- Closes the service hole in the underside of a wafer robot's base. Through it the lift screw's lock nut and pulley are fitted, and the belt's tension is checked once a year.
- Datum: centre of the hole, which is 34 mm across.
- The base has two M2.5 threads, 22 mm to each side of the centre. Its recess will be milled to suit the cover.
- Nothing may stand below the underside.
- The nearest moving part is a screw head 20 mm above the underside.
- A fan across the base, 158 mm from the hole centre to centre, blows the body's air out through the underside, so the body is under slight suction. There is no other load.
- The underside is wiped with alcohol.
- 300 a year.

An open hole would let air from under the base, and some of the fan's dusty exhaust with it, back into the body. The cover only has to lie flat over it and come off quickly, so it is a flat blank, laser-cut from 2 mm 5052 and countersunk. It needs no bends. Black anodising stands up to the alcohol.

- **Thickness:** an M2.5 countersink, 5.6 mm across, is 1.35 mm deep where it meets its 2.9 mm hole. In 2 mm sheet the heads lie flush and 0.65 mm remains under the cone, so nothing stands below the base.
- **Outline:** a disc 36.6 mm across overlaps the hole by 1.3 mm all round. Two ears carry the screws, so the recess takes less out of the base than a full disc reaching past both screws.
- **Fit:** the outline is 0.2 mm smaller than its recess on every side, so that it drops in after anodising.
- **Screws:** two are enough, as only the fan's slight suction acts on the cover.

CAD program (CadQuery, mm):

```python
"""Pulley cover."""

import cadquery as cq

SERVICE_D, SERVICE_PITCH = 34, 44  # a covered hole and its cover's screws
COVER_T, COVER_RIM, COVER_PLAY, COVER_EAR_R = 2, 1.5, 0.2, 4.5
SCREW_D, SCREW_CLEARANCE_D = 2.5, 2.9

PULLEY_COVER_SCREWS = [(s * SERVICE_PITCH / 2, 0) for s in (-1, 1)]

ear = PULLEY_COVER_SCREWS[1][0]
ear_r = COVER_EAR_R - COVER_PLAY
disc_r = SERVICE_D / 2 + COVER_RIM - COVER_PLAY

# The disc and its two ears, with the corners between them rounded
cover = (
    cq.Workplane("XY")
    .circle(disc_r)
    .extrude(COVER_T)
    .union(cq.Workplane("XY").slot2D(2 * (ear + ear_r), 2 * ear_r).extrude(COVER_T))
)
cover = (
    cover.edges("|Z")
    .edges(cq.selectors.BoxSelector((1 - ear, -disc_r, -1), (ear - 1, disc_r, COVER_T + 1)))
    .fillet(3 + COVER_PLAY)
)

# Screws countersunk from below
cover = (
    cover.faces("<Z")
    .workplane(origin=(0, 0, 0))
    .pushPoints(PULLEY_COVER_SCREWS)
    .cskHole(SCREW_CLEARANCE_D, 2 * 1.12 * SCREW_D, 90)
)

result = cover
```
